A small suction fan has a closed impeller, built from two plates with nine blades between them. This is the plate on the inlet side.

- Speed: 20,000 rpm, with tips at about 75 m/s.
- Inlet: a fixed spout, 27 mm inside and 31 outside, ends 0.5 mm in front of the plate. Little air may leak back between them.
- Blades: aluminium, 0.38 g each, 0.6 mm thick, each an arc of radius 26 about a point 18.5 mm from the axis. Seen from that point, with the axis at 180°, each blade has tabs 3 mm wide at 232° and 270°, which are fastened in this plate.
- The housing comes as near as 37 mm to the axis.
- Damp air; the rotor is balanced after assembly.
- Quantity: 50,000 a year.

At 20,000 rpm the plate is loaded by its own mass and by the blades. For a ring of 72 mm in aluminium the hoop stress at the eye is about 0.83 x 2,700 x 75² = 13 MPa. Each blade, 0.38 g at a radius of about 26 mm, pulls outward with 43 N, half of it on this plate; the nine add about 3 MPa at the eye, which makes 16. Even tripled at a slot's end, to 48 MPa, it stays far below the yield of 5052-H32, near 190 MPa. So 0.8 mm sheet is enough, and it doesn't rust in damp air.

The part is flat, and one die stamps outline, eye and slots, which keeps them true to each other and the rotor near balance.

The outside is 72 mm, 1 mm clear of the housing. The eye is 28 mm: wider than the air's 27, but narrower than the spout's 31, so the plate covers most of the spout's rim and the leak must pass a 0.5 mm gap.

Eighteen slots, 3.05 x 0.7 mm, take the tabs, which are then staked. They lie on radii of 20.6 and 31.9 and point along the blades.

CAD program (CadQuery, mm):

```python
"""Impeller front."""

import cadquery as cq

IMPELLER_D = 72
IMPELLER_EYE = 28
IMPELLER_T = 0.8
BLADES = 9
BLADE_R = 26
BLADE_OFFSET = 18.5
BLADE_TABS = (232, 270)
TAB_SLOT = (3.05, 0.7)


def turn(angle):
    return cq.Location((0, 0, 0), (0, 0, 1), angle)


def blade_slots():
    """Middle and direction of each slot that takes a blade's tab."""
    return [
        turn(k * 360 / BLADES)
        * cq.Location((BLADE_OFFSET, 0, 0))
        * turn(a)
        * cq.Location((BLADE_R, 0, 0))
        * turn(90)
        for k in range(BLADES)
        for a in BLADE_TABS
    ]


slots = cq.Workplane("XY").pushPoints(blade_slots()).rect(*TAB_SLOT).extrude(IMPELLER_T)

result = (
    cq.Workplane("XY")
    .circle(IMPELLER_D / 2)
    .circle(IMPELLER_EYE / 2)
    .extrude(IMPELLER_T)
    .cut(slots)
)
```
